To tighten a lathe chuck, the turner pushes this shank into a socket in the chuck's rim, 12.15 mm square and 15 mm deep with 0.5 mm corner radii, and turns it by a crossbar. The bar has 9.9 mm arms and a 10.03 mm band, 16 mm long, that must sit tight in the shank. Up to 80 N m passes through; the tool is oily, gets dropped, and 4,000 are made a year. Hands on the bar must clear the rim.

Torque through a small square sets the steel. At 80 N m a 12 mm square sees 80,000 / (0.208 × 12³) = 220 MPa in torsion, and its edges must not round off. Hardened and tempered 42CrMo4 suits both, and blackening gives some protection against rust.

The shank is turned from 20 mm bright bar. The square is 14 mm long, so its end stays off the socket's floor. Its corners are turned to 16 mm diameter, which clears the socket's rounded corners. A 1 mm radius at the root of the flats avoids a sharp notch.

The cross hole is ground to 10 mm after hardening, for 0.03 mm of interference on the bar's band. It leaves 5 mm of steel on each side. At 85 mm overall, the bar's axis stands 57 mm from the square's shoulder, which gives knuckles room.

The model, in FreeCAD:

```python
"""Key shank."""

import FreeCAD as App
import Part
from FreeCAD import Vector

SQUARE = 12
KEY_D, KEY_L, KEY_SQUARE_L, KEY_CORNER_D, KEY_CHAMFER = 20, 85, 14, 16, 1.5
BAR_D = 10
BAR_Z = 14


def key_section():
    shank, corner, shoulder = KEY_D / 2, KEY_CORNER_D / 2, KEY_L - KEY_SQUARE_L
    return [(0, 0), (shank - KEY_CHAMFER, 0), (shank, KEY_CHAMFER), (shank, shoulder - 3), (corner, shoulder - 1),
            (corner, KEY_L - 2.5), (corner - 2.5, KEY_L), (0, KEY_L)]


points = [Vector(x, 0, z) for x, z in key_section()]
section = Part.Face(Part.makePolygon(points + points[:1]))
key = section.revolve(Vector(0, 0, 0), Vector(0, 0, 1), 360)

# square drive, rounded at its root
root = Vector(SQUARE / 2, 0, KEY_L - KEY_SQUARE_L - 1)
flat = Part.makeBox(KEY_D, 2 * KEY_D, KEY_L, root - Vector(0, KEY_D, 0))
flat = flat.makeFillet(1, [e for e in flat.Edges if e.CenterOfMass.isEqual(root, 1e-6)])
for angle in (0, 90, 180, 270):
    key = key.cut(flat.rotated(Vector(0, 0, 0), Vector(0, 0, 1), angle))

bar_hole = Part.makeCylinder(BAR_D / 2, KEY_D + 2, Vector(-(KEY_D + 2) / 2, 0, BAR_Z), Vector(1, 0, 0))
result = key.cut(bar_hole)
Part.show(result)
```
